In a body-weight support, two tension springs pull up on a crosspiece that a screw jack raises and lowers to set the force. This is that crosspiece.

Measured from the jack's axis:
- Springs: 59 to either side, 42 in diameter, up to 1130 N each. Their end plugs stand on top and take M10 screws from below.
- Jack nut: body 26 in diameter, passing down through the part. Its 48 mm flange lies on top and has two M5 screws, 18.5 to either side.
- Guide sleeve: 16 in diameter, 34 behind the axis, welded in. It slides on a fixed rod and keeps the part from turning.
- Column web: a flat wall 55 behind the axis, which the part must clear over 100 mm of travel.

Dry indoor space; 80 a year.

All the interfaces lie in one plane, so a flat plate does the job: laser-cut S235, 10 mm thick, zinc plated.

The springs pull it up against the nut's flange, which bends it across the middle. That is also the weakest section, because the nut and sleeve holes leave 33 mm of the 76 mm depth. There 1130 N × 59 mm = 67 N m gives about 120 MPa, half of yield. An 8 mm plate would reach about 188 MPa.

The front edge lies 26 mm from the axis, just beyond the flange's 24 mm radius, so the flange is supported all round. The rear edge stops at 50 mm. That leaves 8 mm of plate behind the sleeve for its weld and 5 mm of air to the web. The plate is 160 mm wide, which covers the springs. The M10 screws have 11 mm holes, and the flange's M5 screws thread into the plate.

The part in CadQuery (millimetres):

```python
"""Lower spring plate."""

import cadquery as cq

PLATE_T = 10
SPRING_X = 59
SPRING_D = 42
STAY_Y = 34

result = (
    cq.Workplane("XY")
    .center(0, 12)
    .rect(2 * SPRING_X + SPRING_D, 76)
    .extrude(PLATE_T)
    .edges("|Z")
    .fillet(12)
)


def holes(d, *mouths):
    return cq.Workplane("XY").pushPoints(mouths).circle(d / 2).extrude(PLATE_T)


result = (
    result
    .cut(holes(11, (-SPRING_X, 0), (SPRING_X, 0)))
    .cut(holes(26.4, (0, 0)))
    .cut(holes(16.3, (0, STAY_Y)))
    .cut(holes(5, (-18.5, 0), (18.5, 0)))
)
```
